Wires cross a hollow robot joint along its axis, and this part keeps them off a motor shaft that spins around them at up to 2950 rpm while it also carries the joint's turning to an encoder at the back. From the output flange's inner face at z = 0, the flange offers a 35 mm bore back to z = −9; the motor shaft has a 38 mm bore from 63 to 139.7, an encoder ring of 35 mm bore sits from 140.3 to 146.8, and a ball bearing of 35 × 44 × 5 mm from 147 to 152. The harness is about 6 mm thick, twists up to a full turn either way and needs free space round it. Loads are slight, and the yearly need is 1000.

The part must be long, straight and thin. Drawn 6061-T6 tube of 36 mm outside and 32 mm bore already is, so only the ends need turning. It clears the spinning shaft by 1 mm all round and leaves the harness about 13 mm on every side.

The front end is 35.08 mm across, a press fit in the flange, and the step up to 36 mm stops it at the flange's face. That hold is enough, since only the encoder and a slow bearing hang on it.

From z = 139 the rear is turned to 34.99 mm, so encoder ring and bearing slide on over one common seat. It ends at 153.5, just past the bearing. The mouths are chamfered so that they do not cut the wires.

The part in FreeCAD (millimetres):

```python
"""Cable tube 40. Its rear seat carries both the output encoder's ring and the bearing beside it."""

import FreeCAD as App
import Part
from FreeCAD import Vector

LEAD = 0.5  # lead-in chamfer
TUBE_PRESS = {40: 0.08, 32: 0.07, 20: 0.06}  # cable tube in its flange, on the diameter: twice IT8
BEARING_PLAY = 0.01

INPUT_SHOULDER = 2
MAGNET_OVER = 2
PLATE_T = 7
BRAKE_PILOT = 1
RING_T = 2
RING_HUB = 4
RING_GAP = 0.6
RING_CLEAR = 0.7
RETAIN_T = 1
GUARD_T = 3

size = 40  # frame size of the gear
# housing and cap
bulkhead = 7
# strain wave gear
web = 11  # of the output flange
input_end = 63
# motor
stack = 25
winding = 6.5
# shaft, bearing, brake, encoders, board
tube_d = 36
tube_bore = 32
brake_h = 20
tube_bearing = (35, 44, 5)  # bore, outside, width

rotor_z = input_end + INPUT_SHOULDER
stack_z = rotor_z + MAGNET_OVER
stack_top = stack_z + stack
motor_room = stack_top + winding + 1.5
deck = motor_room + bulkhead
plate_top = deck + PLATE_T
brake_z = plate_top - BRAKE_PILOT
motor_ring_z = brake_z + brake_h + RING_CLEAR
reader_z = motor_ring_z + RING_T + RING_HUB + RING_GAP / 2  # midway between the rings
output_ring_z = 2 * reader_z - motor_ring_z
roof_z = output_ring_z + RING_CLEAR
tube_bearing_top = roof_z + tube_bearing[2]
roof_top = tube_bearing_top + RETAIN_T
tube_seat = tube_bearing[0]
web_z = -web


def half_section(*points):
    """The face of a turned shape through (r, z) points; a third number chamfers that corner."""
    outline = []
    for i, point in enumerate(points):
        corner = Vector(point[0], 0, point[1])
        if len(point) == 3:
            for other in (points[i - 1], points[(i + 1) % len(points)]):
                direction = (Vector(other[0], 0, other[1]) - corner).normalize()
                outline.append(corner + direction * point[2])
        else:
            outline.append(corner)
    return Part.Face(Part.makePolygon(outline + [outline[0]]))


z0, z1, step = web_z + GUARD_T - 0.5, roof_top + LEAD, reader_z - 1
front, rear = (tube_seat + TUBE_PRESS[size]) / 2, (tube_seat - BEARING_PLAY) / 2
profile = half_section(
    (tube_bore / 2, z0, 0.4), (front, z0, 0.4), (front, 0), (tube_d / 2, 0),
    (tube_d / 2, step), (rear, step), (rear, z1, 0.4), (tube_bore / 2, z1, 0.4))
tube = profile.revolve(Vector(0, 0, 0), Vector(0, 0, 1), 360)

result = tube
Part.show(result)
```
